Design the seat for the steered drive unit of a 2.3 t (laden) warehouse truck. The steering axis is the datum; y points to the rear wall.

1. The unit's mounting plate, 370 x 310 mm, comes up from below against this part. It has M12 threads at x -147.5, 20 and 187.5 and y -137.5, 0 and 137.5, without the middle one.
2. These stand up through it: the motor, with screw heads round it out to radius 113.5; a 100 mm reducer flange at (132.6, 53.5); a 64 mm encoder flange at (132.6, -53.5); a sensor with an 18 mm nut at (-131.6, 47.9), which must be reached with a spanner.
3. It rests on two upright webs, outer faces at x ±224, from y -157 to the wall at y 169.
4. The wheel pushes up with 5.4 kN. When it brakes, it also pushes along the floor, 337.5 mm below this part's underside, with up to 3.9 kN.
5. 200 are needed a year.

The wheel pushes the mounting plate up against this deck, so that load goes through the faces. The eight screws hold the unit against braking: 3.9 kN at the floor tilts it with 1.3 kN m, of which the wheel's upward push, 155 mm from the mounting plate's edge, takes up 0.84 kN m. The rest pulls the far row of three screws with 1.6 kN in all, which is little for M12. That allows a plain flat plate: 12.7 mm S355, laser cut and welded to webs and wall.

It is 464 mm wide, which leaves 8 mm outside each web for a fillet weld. The screw holes are 13.5 mm, so that M12 screws find their threads after welding.

The openings are 234 mm for the motor, 3.5 mm clear of the screw heads, 106 mm for the reducer, 72 mm for the encoder and 52 mm for the sensor and a spanner. They overlap and merge into one hole. That weakens the deck, but at least 15 mm of plate is left between the opening and any screw hole, and the mounting plate bolted beneath bridges it.

The model, in build123d:

```python
"""Drive deck."""

import math
from build123d import *

T8 = 7.94
T13 = 12.7
FRONT_WALL_Y = -368
DRIVE_BAY_Y = FRONT_WALL_Y - T8
STEER_Y = -545
WEB_X = 216
WEB_Y = -702
MOUNT_SCREWS = [(x, y) for x in (-147.5, 20, 187.5) for y in (-137.5, 0, 137.5) if (x, y) != (20, 0)]
MODULE = 2
RING_TEETH = 123
PINION_TEETH = 20
PINION_ANGLE, GEAR_CENTRES = 7.5 * 360 / RING_TEETH, MODULE * (RING_TEETH + PINION_TEETH) / 2
ZERO_ANGLE = 160
ZERO_R = 140
REDUCER_FLANGE = 100
CUT = Mode.SUBTRACT


def turn_at(points, k):
    """Directions into and out of corner k, and the angle that it turns to the left."""
    a, b, c = (Vector(*points[i % len(points)][:2]) for i in (k - 1, k, k + 1))
    into, out = (b - a).normalized(), (c - b).normalized()
    return into, out, math.atan2(into.cross(out).Z, into.dot(out))


def run(points, closed=False):
    """Lines and arcs through corners (x, y) or (x, y, radius)."""
    edges, ends = [], []
    for k, (x, y, *radius) in enumerate(points):
        a = b = corner = Vector(x, y)
        if radius and radius[0] > 0:
            into, out, angle = turn_at(points, k)
            leg = radius[0] * math.tan(abs(angle) / 2)
            a, b = corner - into * leg, corner + out * leg
            edges.append(Edge.make_tangent_arc(a, into, b))
        ends.append((a, b))
    pairs = zip(ends, ends[1:] + ends[:closed])
    return edges + [Edge.make_line(p[1], q[0]) for p, q in pairs if (p[1] - q[0]).length > 1e-6]


def face(points):
    flat = Face(Wire(run(points, True)))
    return flat if flat.normal_at().Z > 0 else -flat


def outline(points, mode=Mode.ADD):
    add(face(points), mode=mode)


def oblong(x0, x1, y0, y1, r=0, mode=Mode.ADD):
    outline([(x0, y0, r), (x1, y0, r), (x1, y1, r), (x0, y1, r)], mode)


def holes(spots, d):
    with Locations(*spots):
        Circle(d / 2, mode=CUT)


def polar(r, angle):
    return r * math.cos(math.radians(angle)), r * math.sin(math.radians(angle))


PINION_AT, ENCODER_AT, ZERO_AT = polar(GEAR_CENTRES, PINION_ANGLE), polar(GEAR_CENTRES, -PINION_ANGLE), polar(ZERO_R, ZERO_ANGLE)

with BuildPart() as p:
    with BuildSketch():
        oblong(-WEB_X - T8 - 8, WEB_X + T8 + 8, WEB_Y - STEER_Y, DRIVE_BAY_Y - STEER_Y)
        holes(MOUNT_SCREWS, 13.5)
        for spot, d in (((0, 0), 234), (PINION_AT, REDUCER_FLANGE + 6), (ENCODER_AT, 72), (ZERO_AT, 52)):
            holes([spot], d)
    extrude(amount=T13)

result = p.part
```
